We need the bottom member of the panelled back in a dresser's hutch. It stands on the worktop, which is the datum, and ties the two sides together at the foot. The sides are rebated for it, 20 mm deep from the rear, with the rebates' floors 596 apart. Each side stands on a block 20 high and 48 wide that runs right through to the rear; the blocks centre on 300 to each side of the middle, and their upper edges are rounded to 8. Above come three uprights and two panels, 6 thick, cut to suit, which should begin no higher than 80. Front and rear are flush with the frame. 150 a year, for kitchens with changing humidity.

The blocks are in the way at both lower corners, so the rail is notched over them: 20.2 high, 22 in from each end, and with an inside corner of 8 mm radius that follows the block's rounded edge. The router leaves such a corner anyway.

I make the rail 64 high. Above the notch 43.8 remains, and below the panel groove still 33.8, so the ends that are glued into the sides stay solid. It is mahogany, 20 thick to fill the rebate, with lengthwise grain. At 64 high it swells by under 0.5 mm, which the glued ends can bear.

The length is 595.8, to drop between the rebates. One groove, 6.2 wide and 10 deep, runs along the whole upper edge and receives both the panels and the uprights' stub tenons, so no separate mortises are cut.

The part in OpenSCAD (millimetres):

```openscad
// Hutch rail.

$fn = 96;

FRAME = 20;
FIT = 0.2;
TONGUE = 6;
GROOVE_D = 10;
GROOVE = TONGUE + FIT;
WORKTOP = [1026, 1056];
HUTCH_W = 620;
HUTCH_HOUSING = 8;
HUTCH_IN = HUTCH_W - 2 * FRAME;
SHELF_L = HUTCH_IN + 2 * HUTCH_HOUSING;
HUTCH_BACK_W = SHELF_L - FIT;
BLOCK = [WORKTOP[1], 1076];
BLOCK_W = 48;
BLOCK_R = 8;
HUTCH_RAIL = [WORKTOP[1], 1120];

eps = 0.01;

function size(span) = span[1] - span[0];

HUTCH_SIDE_X = (HUTCH_W - FRAME) / 2;

// notched over the foot blocks
module notches() {
    for (x = [-HUTCH_SIDE_X, HUTCH_SIDE_X])
        translate([x, 0, 0])
            linear_extrude(height = FRAME + 2 * eps, center = true)
                offset(r = BLOCK_R)
                    offset(delta = -BLOCK_R)
                        square([BLOCK_W + 2 * FIT, 2 * (size(BLOCK) + FIT)], center = true);
}

module groove() {
    translate([0, size(HUTCH_RAIL), 0])
        cube([HUTCH_BACK_W + 2 * eps, 2 * GROOVE_D, GROOVE], center = true);
}

module member() {
    difference() {
        translate([-HUTCH_BACK_W / 2, 0, -FRAME / 2])
            cube([HUTCH_BACK_W, size(HUTCH_RAIL), FRAME]);
        notches();
        groove();
    }
}

member();
```
